- A mast's top plate overhangs its post to carry a camera head. This part props the overhang from below.
- Datum: the post's front surface and the underside of the top plate.
- The post is an 88.9 mm aluminium tube, welded to the plate. The plate is aluminium, 15.9 mm thick and about 135 mm wide at the post's front.
- A round drive housing hangs through the plate. Its nearest surface is 43 mm from the post, all the way down, and it must lift out upwards.
- Head and drive weigh about 47 kg and their axis is 106 mm from the post's front. Allow for jolts of 2 g: about 98 N m at the post's face.
- One a year.

Only 43 mm lies between post and drive housing, so a long diagonal brace has no room. Depth has to do the work instead. The web reaches 30 mm out and 70 mm down, which leaves 13 mm to the housing.

It is laser-cut from 12.7 mm 6061 plate. At the post, where the cut corner leaves 62 mm of depth, its section modulus is 12.7 × 62² / 6 = 8,100 mm³, against about 5,700 mm³ for the top plate at the same place. For stiffness the second moment of area counts: 12.7 × 62³ / 12 = 252,000 mm⁴, against about 45,000 mm⁴ for the plate. The joint that sees the largest moment is thus much stiffer than the plate alone.

The upper inner corner is cut off by 8 mm to clear the weld between post and plate. The other corners stay square. The web is welded to both neighbours and painted with the mast.

The model, in FreeCAD:

```python
"""Mast web."""

import FreeCAD as App
import Part
from FreeCAD import Vector

WEB_L = 30
WEB_H = 70
WEB_T = 12.7

points = [(0, -8), (8, 0), (WEB_L, 0), (WEB_L, -WEB_H), (0, -WEB_H)]
outline = Part.makePolygon([Vector(x, y, 0) for x, y in points + points[:1]])
web = Part.Face(outline).extrude(Vector(0, 0, WEB_T))

result = web
Part.show(result)
```
